The lead screw of a vertical torch lifter hangs in this block, which also holds the upper ends of two guide shafts. Datum: the screw's axis at the block's motor-side face; x towards the ram, y across, z off the machine.

Two 6000 bearings (26 x 10 x 8 mm) sit side by side from x 3 to 19. They carry 270 N at most either way; the hanging load pulls towards +x. The 12 mm shafts enter at y ±42, z 0, and share up to 170 N sideways. Rubber stops, 21 mm across, slide on them and rest against the block at x 8. Within y ±22 the moving carriage is at x 22.4 when it touches the stops, and comes as near as x 21.0 when the full 270 N squeezes them by 1.2 mm and takes up 0.2 mm of play at its ball bushes.

The back plate's face is at z −31, with M4 screws at y ±11, x 5 and 16, and 4 mm dowels standing 5 mm high at y ±22, x 4. Wires run along that plate outside y ±30, up to 12 mm high, and the block must lift off without disturbing them. It lives under a cover, with some dust. Make 1,000 a year.

Screw and shafts must run parallel, so one milled piece of 6061 holds all three, and their bores are finished in one set-up.

The bearings need depth but the shafts don't. A central boss, 36 mm wide and 21 mm long, therefore carries arms only 8 mm thick, whose front faces meet the rubber stops at x 8. The boss ends 1.4 mm short of the carriage when that touches the stops, but the squeeze of 1.2 mm and the play of 0.2 mm use up all of it, so as drawn the carriage can strike the boss. The boss must end at x 20, which leaves 1 mm. Bearings and screws stay where they are, and the shoulder becomes 1 mm thick: 270 N over π x 26 x 1 mm shears it at only 3.3 MPa.

The bearing bore goes in 19 mm from the motor side and leaves a 2 mm shoulder with a 21 mm opening. The hanging load pulls the bearings against that shoulder. A circlip groove at the other end takes the push when the torch meets the plate. There are 5 mm walls beside the bore.

Below the arms only a foot 54 mm wide reaches the back plate. The arms stand 16 mm above it, so the wires pass underneath and the block lifts straight off. Fillets of 10 mm join foot and arms.

CAD program (FreeCAD, mm):

```python
"""Bearing block. The origin is the brief's datum, but the program's x, y and z are the brief's y, z and x."""

import FreeCAD as App
import Part
from FreeCAD import Vector

PITCH = {3: 0.5, 4: 0.7, 5: 0.8, 6: 1, 12: 1.5}
CORE = {3: 2.5, 4: 3.3, 5: 4.2, 6: 5, 12: 10.5}
LEAD_IN = 0.5
SLIP = 0.03  # a reamed or bored seat over its ground shaft
END_T = 10
END_H = 62
AXIS_H = END_H / 2  # the screw's axis over the back plate
FOOT_TAP = 10
DOWEL_D = 4
DOWEL_SEAT = 6
DOWEL_FIT = 0.03
STROKE, OVERRUN = 130, 3  # the carriage's working travel; its run on from either end to the rubber stops
SHAFT_Y = 42
SHAFT_D = 12
PAD_T = 9.5
BUSH_L = 57
BUSH_X = -END_T - PAD_T - OVERRUN - STROKE - BUSH_L
BEARING_D = 26
BEARING_W = 8
RING_GROOVE = 27.2
RING_SLOT = 1.3
BLOCK_W, BLOCK_TOP, BLOCK_T, BLOCK_R = 110, 18, 8, 6
BLOCK_FOOT, BLOCK_LOW, BLOCK_ARCH = 54, 15, 10  # the leads pass under its arms, so it lifts off them
BOSS_W, BOSS_T, BOSS_SHOULDER, BOSS_WAY = 36, 21, 2, 21
BLOCK_X = BUSH_X - OVERRUN - PAD_T - BLOCK_T
BLOCK_SCREWS = [(y, at) for y in (-11, 11) for at in (5, BOSS_T - 5)]
BLOCK_DOWELS = [(y, BLOCK_T / 2) for y in (-22, 22)]
BEARING_X = BLOCK_X + BOSS_T - BOSS_SHOULDER - 2 * BEARING_W
SHAFTS = [(-SHAFT_Y, 0), (SHAFT_Y, 0)]


def drill_depth(size, depth):
    """How deep the core hole under a blind thread goes."""
    return depth + 2 * PITCH[size]


def tapped_hole(size, depth, point, inward):
    return [
        Part.makeCylinder(size / 2, depth, point, inward),
        Part.makeCylinder(CORE[size] / 2, drill_depth(size, depth), point, inward),
    ]


def dowel_hole(point, inward):
    return [
        Part.makeCylinder((DOWEL_D + DOWEL_FIT) / 2, DOWEL_SEAT, point, inward),
        Part.makeCylinder((DOWEL_D - 0.2) / 2, DOWEL_SEAT + 1, point, inward),
    ]


def seat(d, depth, point, inward):
    """A bore with its lead-in chamfer."""
    return [
        Part.makeCylinder(d / 2, depth, point, inward),
        Part.makeCone(d / 2 + LEAD_IN, d / 2, LEAD_IN, point, inward),
    ]


def block_plate():
    arms = Part.makeBox(BLOCK_W, BLOCK_LOW + BLOCK_TOP, BLOCK_T, Vector(-BLOCK_W / 2, -BLOCK_LOW, 0))
    corners = [e for e in arms.Edges if abs(e.CenterOfMass.z - BLOCK_T / 2) < 0.01]
    arms = arms.makeFillet(BLOCK_R, corners)
    foot = Part.makeBox(BLOCK_FOOT, AXIS_H, BLOCK_T, Vector(-BLOCK_FOOT / 2, -AXIS_H, 0))
    plate = arms.fuse(foot).removeSplitter()
    arches = [
        e for e in plate.Edges
        if abs(e.CenterOfMass.z - BLOCK_T / 2) < 0.01
        and abs(abs(e.CenterOfMass.x) - BLOCK_FOOT / 2) < 0.01
        and abs(e.CenterOfMass.y + BLOCK_LOW) < 0.01
    ]
    return plate.makeFillet(BLOCK_ARCH, arches)


boss = Part.makeBox(BOSS_W, AXIS_H + BLOCK_TOP, BOSS_T, Vector(-BOSS_W / 2, -AXIS_H, 0))
block = block_plate().fuse(boss).removeSplitter()

holes = seat(BEARING_D, BOSS_T - BOSS_SHOULDER, Vector(0, 0, 0), Vector(0, 0, 1))  # 6000 bearings, H7
holes.append(Part.makeCylinder(BOSS_WAY / 2, BOSS_T))
holes.append(Part.makeCylinder(RING_GROOVE / 2, RING_SLOT, Vector(0, 0, BEARING_X - BLOCK_X - RING_SLOT)))
for y, z in SHAFTS:
    holes += seat(SHAFT_D + SLIP, BLOCK_T, Vector(y, z, BLOCK_T), Vector(0, 0, -1))
for y, at in BLOCK_SCREWS:
    holes += tapped_hole(4, FOOT_TAP, Vector(y, -AXIS_H, at), Vector(0, 1, 0))
for y, at in BLOCK_DOWELS:
    holes += dowel_hole(Vector(y, -AXIS_H, at), Vector(0, 1, 0))
for hole in holes:
    block = block.cut(hole)

result = block.removeSplitter()
Part.show(result)
```
